The robot's arm turns on a hollow column round a fixed gear, and the slewing motor rides with it. This part hangs under the column and carries the motor's own plate; 20 a year.

Origin on the slewing axis, x toward the pinion, mm. The column has a spigot of 91.9, 4 long, and six M6 threads on a 106 circle. The pinion, 70 over its teeth, runs at x 130 and must lift out upward with its motor. The motor's plate sits on top, held by M8 screws at (88, ±50) and placed by 8 mm dowels at (76, ±20). A steel shroud of 103.3 inside radius is attached round the edge; from the plate's underside up it is open for 55 degrees each side of x. Two M8 × 1 sensors stand at radius 72, at 165 and 195 degrees, with a steel end stop between them underneath.

Peak slewing torque is 220 Nm: 2.3 kN at the teeth, 3.1 kN at the stop. Greasy, mostly dry.

What matters most here is the 130 mm between gear and pinion. The column's pilot bore of 92 and both dowel holes are therefore cut in one set-up on the mill, after the laser has cut the rest and shroud and stop are welded on, so that the welds can't pull them out of place. The motor can then come out and go back without anyone setting the mesh again.

The plate is 9.53 mm S235. Shroud and stop are welded to it, and M8 screws get more than seven turns of thread in it.

Its outline is a disc of 103.1 mm radius, which drops into the shroud with 0.2 to spare, plus a lobe of 43 radius round the pinion and two small ears for the M8 screws. The pinion's hole is 72 mm, so the 70 mm teeth pass with 1 mm all round. Between it and the pilot bore 48 mm of plate remain, and the dowels stand in that bridge, on the direct path of the 2.3 kN from motor to column. The sensors screw straight into tapped holes.

CAD program (build123d, mm):

```python
"""Drive plate. Carries the motor plate, the shroud, the stop and both limit switches."""

from math import cos, radians, sin
from build123d import *

T27 = 2.66
T95 = 9.53
CLEAR = {3: 3.4, 4: 4.5, 5: 5.5, 6: 6.6, 8: 9, 10: 11, 12: 13.5}
SIDES = (-1, 1)
MODULE = 2.5
GEAR_TEETH = 78
PINION_TEETH = 26
PINION_U = MODULE * (GEAR_TEETH + PINION_TEETH) / 2
STOP_R = 72
COLUMN_SPIGOT = (92, 4)
PLATE_PCD = 106
PLATE_SCREWS = 6
SWITCH_ANGLES = (165, 195)
DRIVE_LOBE = 43
PINION_HOLE = 72
MOTOR_PLATE_SCREWS, MOTOR_PLATE_DOWELS, MOTOR_PLATE_EAR = [(88, s * 50) for s in SIDES], [(76, s * 20) for s in SIDES], 10
SHROUD_R = 106
SHROUD_T = T27


def polar(r, angle, centre=(0, 0)):
    return centre[0] + r * cos(radians(angle)), centre[1] + r * sin(radians(angle))


def circle_of(pcd, count, start=0):
    return [polar(pcd / 2, start + 360 * k / count) for k in range(count)]


def holes(places, d):
    """Cuts round holes in the open sketch."""
    with Locations(*places):
        Circle(d / 2, mode=Mode.SUBTRACT)


SLEW_SWITCHES = [polar(STOP_R, a) for a in SWITCH_ANGLES]
DOWEL_D = 8

with BuildPart() as piece:
    with BuildSketch():
        Circle(SHROUD_R - SHROUD_T - 0.2)
        with Locations((PINION_U / 2, 0)):
            SlotCenterToCenter(PINION_U, 2 * DRIVE_LOBE)
        with Locations(MOTOR_PLATE_SCREWS):
            Circle(MOTOR_PLATE_EAR)
        holes([(0, 0)], COLUMN_SPIGOT[0])
        holes([(PINION_U, 0)], PINION_HOLE)
        holes(circle_of(PLATE_PCD, PLATE_SCREWS), CLEAR[6])
        holes(SLEW_SWITCHES + MOTOR_PLATE_SCREWS, 8)
        holes(MOTOR_PLATE_DOWELS, DOWEL_D)
    extrude(amount=T95)

result = piece.part
```
